An encoder unit with its own bearings rides on the tail of a motor's shaft. Something must stop its body from turning, without forcing it sideways or lengthwise as the shaft moves.

From the shaft's axis:
- Encoder body: two M2.5 threads at 25.5 mm, left and right. Its hub, 26 mm across, passes through the middle.
- Motor: two M3 threads at 32.5 mm, above and below, on a flat rim with a bore of 59 mm. Whatever flexes must lie inside that bore.
- The encoder must be adjustable by 10 degrees each way before it is clamped.
- The shaft moves about 0.15 mm lengthwise with heat and end play, and has a little run-out. The encoder's spindle fits the shaft's tail with 0.02 mm of play, so it can also sit 0.01 mm off centre. The force on the encoder's bearings should stay under 2 N.
- Angular play would be read as a position error, so none is allowed.
- 10,000 a year.

A flat spring can be soft across its plane and stiff within it. The tether is one plate of hard 301 strip, 0.3 mm thick, pierced and blanked in one stroke.

Its body is 44 mm square with 6 mm corners, which fits inside the 59 mm rim. A slot along each side leaves a leaf 0.8 mm wide. Two opposite leaves carry the encoder's ears, the other two the motor's. Torque pulls the leaves along their length, where they hardly give. Lengthwise motion only bends them.

Each half leaf is about 12.75 mm long and gives 2 N/mm. Four act in parallel at each pair and the two pairs in series, so the whole gives about 4 N/mm, or 0.6 N at 0.15 mm.

Sideways the leaves bend across their 0.8 mm width, which is 7 times as stiff, and only one pair bends while the other is pulled: about 57 N/mm. The tether is clamped where the spindle then stands, so one that sits 0.01 mm off centre has moved it by 0.02 mm half a turn later. That takes 1.1 N, or 1.3 N together with the lengthwise force, and leaves room for 0.01 mm of run-out in the shaft, which brings it to 1.8 N. Leaves 1.2 mm wide would give about 190 N/mm sideways and take 3.9 N in all, which misses the limit of 2 N by 1.9 N even before the shaft's own run-out.

The motor's ears have curved slots, 3.4 mm wide, that swing 10 degrees each way. The 28 mm bore clears the hub by 1 mm. There is no pivot or sliding joint, so there is no play.

The model, in CadQuery:

```python
"""Encoder tether. A plate with a leaf along each side: two are screwed to the encoder, two to the motor. It is soft lengthwise, gives a little sideways, and is stiff only against turning."""

import math
import cadquery as cq

TETHER_T = 0.3
TETHER_SIDE, TETHER_R, TETHER_BORE, TETHER_SCREW_X = 44, 6, 28, 25.5
LEAF_W, LEAF_SLOT, LEAF_NECK_W, EAR_W = 0.8, (31, 1.5), 5.5, 7.4  # wider leaves would load the encoder's bearings when its spindle sits off centre
ZERO_CIRCLE, ZERO_SLOT_W, ZERO_SWING = 65, 3.4, 20  # the two curved slots let the encoder turn 10 degrees each way, to trim its zero
POST_HOLE = 2.7


def polar(r, degrees):
    return r * math.cos(math.radians(degrees)), r * math.sin(math.radians(degrees))


def circle_of(d, count, first):
    return [polar(d / 2, first + k * 360 / count) for k in range(count)]


def swing_slot(middle, width):
    inner, outer = (ZERO_CIRCLE - width) / 2, (ZERO_CIRCLE + width) / 2
    start, end = middle - ZERO_SWING / 2, middle + ZERO_SWING / 2
    return (
        cq.Workplane("XY")
        .moveTo(*polar(inner, start))
        .threePointArc(polar(inner, middle), polar(inner, end))
        .tangentArcPoint(polar(outer, end), relative=False)
        .threePointArc(polar(outer, middle), polar(outer, start))
        .tangentArcPoint(polar(inner, start), relative=False)
        .close()
        .extrude(TETHER_T)
    )


def is_neck_corner(edge):
    x, y = abs(edge.Center().x), abs(edge.Center().y)
    return min(abs(x - LEAF_NECK_W / 2), abs(y - LEAF_NECK_W / 2)) < 0.01 and x < TETHER_SCREW_X - 1


TETHER_SPOTS = circle_of(2 * TETHER_SCREW_X, 2, 0)

side_necks = cq.Workplane("XY").slot2D(2 * TETHER_SCREW_X + LEAF_NECK_W, LEAF_NECK_W).extrude(TETHER_T)
end_necks = cq.Workplane("XY").rect(LEAF_NECK_W, ZERO_CIRCLE).extrude(TETHER_T)

tether = (
    cq.Workplane("XY")
    .box(TETHER_SIDE, TETHER_SIDE, TETHER_T, centered=(True, True, False))
    .edges("|Z")
    .fillet(TETHER_R)
    .union(side_necks)
    .union(end_necks)
)
for middle in (90, 270):
    tether = tether.union(swing_slot(middle, EAR_W))
tether = tether.edges("|Z").filter(is_neck_corner).fillet(1)

for middle in (90, 270):
    tether = tether.cut(swing_slot(middle, ZERO_SLOT_W))

leaf_slots = (
    cq.Workplane("XY")
    .polarArray((TETHER_SIDE - LEAF_SLOT[1]) / 2 - LEAF_W, 0, 360, 4)
    .slot2D(*LEAF_SLOT, angle=90)
    .extrude(TETHER_T)
)
bore = cq.Workplane("XY").circle(TETHER_BORE / 2).extrude(TETHER_T)
post_holes = cq.Workplane("XY").pushPoints(TETHER_SPOTS).circle(POST_HOLE / 2).extrude(TETHER_T)

result = tether.cut(leaf_slots).cut(bore).cut(post_holes)
```
